- Carries the angle of a servo's output gear to the shaft of its position sensor. Any looseness here becomes an error in position.
- Gear side: a socket with round ends, 5.6 x 3.2 mm and 2 mm deep, open downward. Datum: its closed end.
- Sensor side: a brass shaft 2 mm across with two flats 1.3 mm apart. The flats run from 0.1 to 2 mm below the datum, parallel to the socket's long sides, on the same axis.
- Order: this part goes into the socket first; the shaft then enters blind, from below.
- Below the socket a fixed post ends 2.3 mm from the datum and must not be touched.
- Load: only the sensor's friction, both ways, through 180 degrees.
- Grease nearby, dry rooms.
- 3,000 a year.

Metal sliding fits would need very close tolerances to be free of play. A soft piece with crush ribs gets there with ordinary ones, so this is moulded in PA6, and the sensor's friction is all that it has to carry.

The body is 0.25 mm smaller than the socket, and its hole 0.25 mm larger than the shaft, so both slip together. Ribs 0.5 mm wide take up the rest. Those on the long sides measure 3.29 mm across for a socket of 3.2 mm. Those in the hole stand 1.21 mm apart for flats of 1.3 mm. Each pair is squeezed by 0.09 mm; the ribs on the two ends by half as much.

The outer ribs taper over the top 0.5 mm, which enters the socket first. The inner ones taper from below, where the shaft comes in blind. At 1.9 mm long the piece stays inside the 2 mm socket, clear of the post.

The part in CadQuery (millimetres):

```python
"""Sensor coupling. Its origin is the middle of its lower end, 1.9 below the socket's closed end; +z points into the socket."""

import cadquery as cq

EDGE_BREAK = 0.1
SOCKET = (5.6, 3.2)
COUPLING_L, COUPLING_R, COUPLING_PLAY, CRUSH, CRUSH_W, CRUSH_LEAD, CRUSH_PITCH = 1.9, 0.3, 0.25, 0.09, 0.5, 0.5, (1.9, 1)
POT_SHAFT_D = 2
POT_FLATS = 1.3

flank, crest = (SOCKET[1] - COUPLING_PLAY) / 2, (SOCKET[1] + CRUSH) / 2
end, end_crest = (SOCKET[0] - COUPLING_PLAY) / 2, (SOCKET[0] + CRUSH / 2) / 2
wall, grip, root = (POT_FLATS + COUPLING_PLAY) / 2, (POT_FLATS - CRUSH) / 2, EDGE_BREAK

hole = (
    cq.Workplane("XY")
    .box(POT_SHAFT_D + COUPLING_PLAY, 2 * wall, COUPLING_L, centered=(True, True, False))
    .edges("|Z")
    .fillet(COUPLING_R)
)
coupling = cq.Workplane("XY").slot2D(2 * end, 2 * flank).extrude(COUPLING_L).cut(hole)

# Ribs on the flanks and the ends, led in at the top
flank_ribs = (
    cq.Workplane("YZ")
    .workplane(offset=CRUSH_PITCH[0] / 2)
    .polyline([(flank - root, 0), (crest, 0), (crest, COUPLING_L - CRUSH_LEAD), (flank - root, COUPLING_L)])
    .close()
    .extrude(CRUSH_W / 2, both=True)
    .mirror("XZ", union=True)
    .mirror("YZ", union=True)
)
end_ribs = (
    cq.Workplane("XZ")
    .polyline([(end - root, 0), (end_crest, 0), (end_crest, COUPLING_L - CRUSH_LEAD), (end - root, COUPLING_L)])
    .close()
    .extrude(CRUSH_W / 2, both=True)
    .mirror("YZ", union=True)
)

# Ribs in the hole, led in from below
hole_ribs = (
    cq.Workplane("YZ")
    .workplane(offset=CRUSH_PITCH[1] / 2)
    .polyline([(wall + root, 0), (wall + root, COUPLING_L), (grip, COUPLING_L), (grip, CRUSH_LEAD)])
    .close()
    .extrude(CRUSH_W / 2, both=True)
    .mirror("XZ", union=True)
    .mirror("YZ", union=True)
)

result = coupling.union(flank_ribs).union(end_ribs).union(hole_ribs)
```
